- Seals a flat hand cover on the cast base of a painting robot, so that the purge air inside stays in.
- Cover: aluminium, 280 x 216 mm, 6 mm thick, corners R8.
- Window behind it: 226 x 160 mm, corners R16, on the same centre. Both faces are flat; the base's is milled.
- Eight M6 screws from that centre: (±128, ±96), (±128, 0), (0, ±96).
- Overpressure inside: 2,000 Pa at most.
- Paint solvent, overspray and wiping outside. The cover comes off for service and goes back on the same seal.
- 800 a year.

Pressure is no issue: 0.002 N/mm² on the window is only 72 N. Solvent and even contact decide the part.

FKM stands hydrocarbons such as xylene, but the ketones and acetates in many paint thinners swell it. No common rubber stands both kinds. Here only the thin outer edge gets wet, by splashes and wiping, so FKM will do if the joint is never soaked. A gasket found swollen or soft at service is replaced, not refitted. A 2 mm sheet of 60 Shore A takes up small unevenness, but the screws can't squeeze so wide a frame to 1.6 mm: dry, that takes some 10 N/mm² on 24,200 mm², or 30 kN a screw, and an M6 of class 12.9 breaks at about 25 kN. Tighten them crosswise to 3 N m, about 2.5 kN each. That presses the rubber with 0.8 N/mm² on average, 400 times the air's pressure. The 6 mm cover presses least midway along the 128 mm between screws, so look for leaks there with soapy water, at 2,000 Pa, when the cover is first fitted.

The outline follows the cover and the opening follows the window, which leaves a frame 27 to 28 mm wide. The screws pass through it in 6.6 mm holes, so they hold the gasket in place during fitting. At least 11 mm of rubber stays between a hole and the window, and nearly 9 mm outside it.

Everything is a plain cut through one sheet, so a steel-rule die makes the whole piece in one stroke, without a mould.

The part in CadQuery (millimetres):

```python
"""Side gasket."""

import cadquery as cq

GASKET_T = 2
CLEARANCE = {3: 3.4, 4: 4.5, 5: 5.5, 6: 6.6, 8: 9, 10: 11, 12: 13.5, 16: 17.5, 20: 22}  # ISO 273 for screws
SIDE_COVER = (280, 216)
SIDE_WINDOW = (226, 160)


def panel(size, radius, thickness):
    return cq.Workplane("XY").rect(*size).extrude(thickness).edges("|Z").fillet(radius)


def four(x, y):
    return [(x, y), (-x, y), (-x, -y), (x, -y)]


SIDE_SCREWS = [*four(128, 96), (0, 96), (0, -96), (128, 0), (-128, 0)]
window = panel(SIDE_WINDOW, 16, GASKET_T)
screw = 6

result = (
    panel(SIDE_COVER, 8, GASKET_T)
    .cut(window)
    .faces(">Z")
    .workplane(origin=(0, 0, GASKET_T))
    .pushPoints(SIDE_SCREWS)
    .hole(CLEARANCE[screw])
)
```
